Needed, 300 a year: a lid for the wiring pocket at the back of a camera mount, through which a 3.1 mm jacketed cable enters watertight at 10 m depth. Take z = 0 at the lid's inner face, z outward, and y = 0 at the mount's upper pivot. The lid lies on a 0.5 mm gasket and is held by six M2.5 screws at x = ±12, y = 5.5, -14 and -33; the pocket behind is 16 mm wide from y = -37 to 1 and at least 6.5 mm deep, and a wear bar above begins at y = 10. The cable arrives from below, 20 degrees off square, at y = -15, and is sealed by a rubber sleeve 5.5 mm across under an M8 x 0.5 gland screw that needs a flat-bottomed seat 4.6 mm deep.

A 2 mm plate is enough for the countersunk M2.5 heads, which take 1.45 mm, but not for a gland seat 4.6 mm deep. I thicken it only where the cable enters.

Outside, a wedge 12 mm wide rises to about 6 mm and gives a face at 20 degrees, so the cable leaves toward the arm without a kink. Inside, a 10 x 12 mm pad stands 3 mm proud, which is 2.5 mm into the pocket, and carries the seat's floor, which would otherwise break through the plate. The pad also leaves room for wires beside it.

The lid is milled from 6061 plate. The cable's hole is drilled, and the seat is milled with a flat floor and tapped, all on an angle plate, square to the wedge, so the rubber is squeezed evenly. The outline is 33 mm wide with a round lower end, and it stops 0.1 mm short of the wear bar.

The part in CadQuery (millimetres):

```python
"""Head cover."""

from math import cos, radians, sin, tan
import cadquery as cq

CLEARANCE = {1.6: 1.8, 2: 2.2, 2.5: 2.7, 3: 3.2, 4: 5, 5: 5.5}
SINK = 2.24  # ISO 10642 head, in thread diameters
TOWER_X = 18.5
BUSH_THREAD = 8
BUSH_PITCH = 0.5
SEAL_SEAT = 4.6
LEAD_WAY = 3.7
CAMERA_DROP = 29
HEAD_COVER_T = 2
INLET_Z = -15
INLET_TILT = 20
INLET_RISE = 2
INLET_BOSS = 6.3
HEAD_SCREWS = [(s * 12, z) for s in (1, -1) for z in (5.5, -14, -33)]
BAR_Z = 13
BAR_H = 6


def gland_seat(body, place):
    """The cable bush presses the lead's rubber seal on this flat floor."""
    for d, depth in (
        (BUSH_THREAD, SEAL_SEAT - 1.6 * BUSH_PITCH),
        (BUSH_THREAD - BUSH_PITCH, SEAL_SEAT),
        (LEAD_WAY, SEAL_SEAT + 4),
    ):
        body = body.copyWorkplane(place).circle(d / 2).cutBlind(-depth)
    return body


def head_outline(half, top):
    return (
        cq.Workplane("XY")
        .moveTo(half, top)
        .lineTo(-half, top)
        .lineTo(-half, -CAMERA_DROP)
        .threePointArc((0, -CAMERA_DROP - half), (half, -CAMERA_DROP))
        .close()
    )


tilt = radians(INLET_TILT)
COVER_INLET = cq.Workplane(
    cq.Plane(
        origin=(0, INLET_Z, HEAD_COVER_T + INLET_RISE),
        xDir=(1, 0, 0),
        normal=(0, -sin(tilt), cos(tilt)),
    )
)

cover = head_outline(TOWER_X - 2, BAR_Z - BAR_H / 2 - 0.1).extrude(HEAD_COVER_T)

top_y = INLET_Z + INLET_BOSS * cos(tilt)
top_z = HEAD_COVER_T + INLET_RISE + INLET_BOSS * sin(tilt)
wedge = (
    cq.Workplane("YZ")
    .polyline([(INLET_Z - INLET_RISE / tan(tilt), HEAD_COVER_T), (top_y, HEAD_COVER_T), (top_y, top_z)])
    .close()
    .extrude(6, both=True)  # the gland points down the arm
)
boss = (
    cq.Workplane("XY", origin=(0, INLET_Z + 1.5, 0))
    .rect(10, 12)
    .extrude(-3)
    .edges("|Z")
    .fillet(3)
)

cover = gland_seat(cover.union(wedge).union(boss), COVER_INLET)
cover = (
    cover.copyWorkplane(cq.Workplane("XY", origin=(0, 0, HEAD_COVER_T)))
    .pushPoints(HEAD_SCREWS)
    .cskHole(CLEARANCE[2.5], SINK * 2.5, 90)
)

result = cover
```
